- Closes the rear of one half of a hood over an engine's fan belts, above the gear case. The other half needs the same, mirrored.
- Datum: the crankshaft's axis; widths from the centre plane.
- Hood, inside: wall at 400 mm up to a height of 670, then sloping to 200 mm at 870, then level to the centre. Its inside bends are 2 mm.
- The gear case's flat front lies 5 mm behind. It reaches beyond 400 mm at heights from about 150 to 635, and its top is at 790.
- A fan bracket on that front fills 115 mm either side of the centre, from 475 to 705.
- No gap over 8 mm where fingers could reach the belts.
- The hood half is lifted off sideways for service.
- 120 a year.

The gear case already closes most of the hood's rear, so the back only has to fill the corner above it and lap the case. It is a flat plate of 2 mm DC01, laser-cut, and welded into the hood so that both come off together. Being flat, it serves the other half turned over.

Its outer edge follows the hood: 400 mm out up to 670, sloping to 200 at 870, with 2 mm corners to suit the bends. It stops 1 mm short of the centre plane, so the two halves meet without fouling.

The lower edge is at 560, well below the height where the case grows narrower than the hood. The inner edge stands at 165 mm, 50 clear of the fan bracket. Above that a strip reaches down to 785, 5 mm below the case's top. Along these laps the only way in is the 5 mm gap, less than the 8 allowed.

CAD program (OpenSCAD, mm):

```openscad
// Guard back. It closes a half of the hood where the gear case doesn't.

$fn = 96;

BELT_GUARD_HALF = 400;
BELT_GUARD_T = 2;

HOOD = [[-BELT_GUARD_HALF, 670], [-200, 870]];  // the belt guard's shoulder and crown: y, z
GUARD_BACK_Z = 560;

// The arc that rounds corner p, on the way from a to b.
function fillet(a, p, b, r) =
    let (
        u = (a - p) / norm(a - p),
        v = (b - p) / norm(b - p),
        half = acos(u * v) / 2,
        centre = p + (u + v) / norm(u + v) * r / sin(half),
        first = p + u * r / tan(half) - centre,
        start = atan2(first[1], first[0]),
        sweep = -sign(cross(u, v)) * (180 - 2 * half),
        steps = ceil($fn * abs(sweep) / 360)
    )
    [for (i = [0:steps]) centre + r * [cos(start + sweep * i / steps), sin(start + sweep * i / steps)]];

// A face from corners [u, v] or [u, v, radius].
module face_of(outline) {
    n = len(outline);
    points = [for (p = outline) [p[0], p[1]]];
    polygon([
        for (i = [0:n - 1])
            each len(outline[i]) > 2
                ? fillet(points[(i + n - 1) % n], points[i], points[(i + 1) % n], outline[i][2])
                : [points[i]]
    ]);
}

module back() {
    rotate([90, 0, 90])
        linear_extrude(height = BELT_GUARD_T, center = true)
            face_of([
                [-BELT_GUARD_HALF, GUARD_BACK_Z],
                for (p = HOOD) [p[0], p[1], BELT_GUARD_T],
                [-1, HOOD[1][1]],
                [-1, 785],
                [-165, 785, 10],
                [-165, GUARD_BACK_Z]
            ]);
}

back();
```
